- Two of these form a ring just behind an arm's tool, to which the cloth cover is clamped; 300 a year.
- Datum: front face of a rotary air feed's outer ring; z toward the tool.
- That ring doesn't turn. It is 230 mm across, with four 5.5 mm holes on a 216 circle for screws from behind.
- A tool adapter turns inside: 194 mm across up to z 55, then a 206 mm flange. It is in place before the collar.
- Cloth 1 mm thick, held by a band clamp 12 wide, for 240 to 260 mm.
- The cloth comes from behind and pulls backward with up to 200 N as the wrist bends; it must not slip off either way.
- Left bare to coolant and chips.

The adapter's 206 mm flange is already there, and a collar that closes the gap behind it can't pass over it. Hence a split ring, with two like halves, so that there is only one part to make.

The bore is 200 mm, 3 mm clear of the turning adapter. The collar is 54 mm long and ends 1 mm short of the flange, which leaves chips little way in.

The cloth lies on a neck 248 mm across and 22 mm long, wide enough for the band. In front of it the ring steps up to 260 mm, a 6 mm shoulder that stops band and cloth from sliding off forward. Backward, where the cloth pulls, only the band's grip holds them: drawn to 1,000 N, the band presses with 2π x 1,000 = 6,300 N, and at a friction of 0.1, wet with coolant, that holds 630 N against the 200.

Each half is milled from a block of 6061-T6, which resists coolant without paint. Two 6 mm dowels align the halves, and two M5 threads, 16 mm deep, take the screws from behind.

The model, in CadQuery:

```python
"""Collar half. The brief's datum, the front face of the air feed's ring, lies at z = 58 here; z runs toward the tool."""

import math
import cadquery as cq

PITCH = {3: 0.5, 4: 0.7, 5: 0.8, 6: 1, 8: 1.25, 10: 1.5, 12: 1.75, 14: 2, 16: 2, 20: 2.5, 24: 3}


class COLLAR:
    d, neck, bore = 260, 248, 200
    top, step, end = 58, 80, 112
    dowel = 6
    bolts = (216, 4, 5)


def polar(r, angle, at=(0, 0)):
    return at[0] + r * math.cos(math.radians(angle)), at[1] + r * math.sin(math.radians(angle))


def circle(d, count, at=(0, 0)):
    """Spots on a bolt circle, the first half a step off the x axis."""
    return [polar(d / 2, (k + 0.5) * 360 / count, at) for k in range(count)]


def tap_drill(d, pitch=None):
    return round(d - (pitch or PITCH[d]) + 0.001, 1)


def hole(d, depth, core_d, core_depth):
    """A blind hole on a deeper core hole, as a solid that runs up z from its mouth at the origin."""
    r, core = d / 2, core_d / 2
    tip = core_depth + core * math.tan(math.radians(20))
    outline = [(0, -1), (r, -1), (r, depth), (core, depth), (core, core_depth), (0, tip)]
    return cq.Workplane("XZ").polyline(outline).close().revolve(360, (0, 0), (0, 1))


COLLAR_SPOTS = circle(*COLLAR.bolts[:2])
COLLAR_DOWELS = [(x * (COLLAR.d + COLLAR.bore) / 4, (COLLAR.step + COLLAR.end) / 2) for x in (-1, 1)]

c = COLLAR
outline = [(c.bore / 2, c.top), (c.neck / 2, c.top), (c.neck / 2, c.step), (c.d / 2, c.step), (c.d / 2, c.end), (c.bore / 2, c.end)]
part = cq.Workplane("XZ").polyline(outline).close().revolve(360, (0, 0), (0, 1))
part = part.intersect(cq.Workplane("XY").box(2 * c.d, c.d, 2 * c.end, centered=(True, False, False)))

# reamed dowel holes in the split face
dowel_hole = hole(c.dowel, 11, c.dowel - 0.3, 11 + 2).rotate((0, 0, 0), (1, 0, 0), -90)
for x, z in COLLAR_DOWELS:
    part = part.cut(dowel_hole.translate((x, 0, z)))

# Threads stand at their major diameter
thread = c.bolts[2]
tapped_hole = hole(thread, 16, tap_drill(thread), 16 + 2 * PITCH[thread])
for x, y in COLLAR_SPOTS[:2]:
    part = part.cut(tapped_hole.translate((x, y, c.top)))

result = part
```
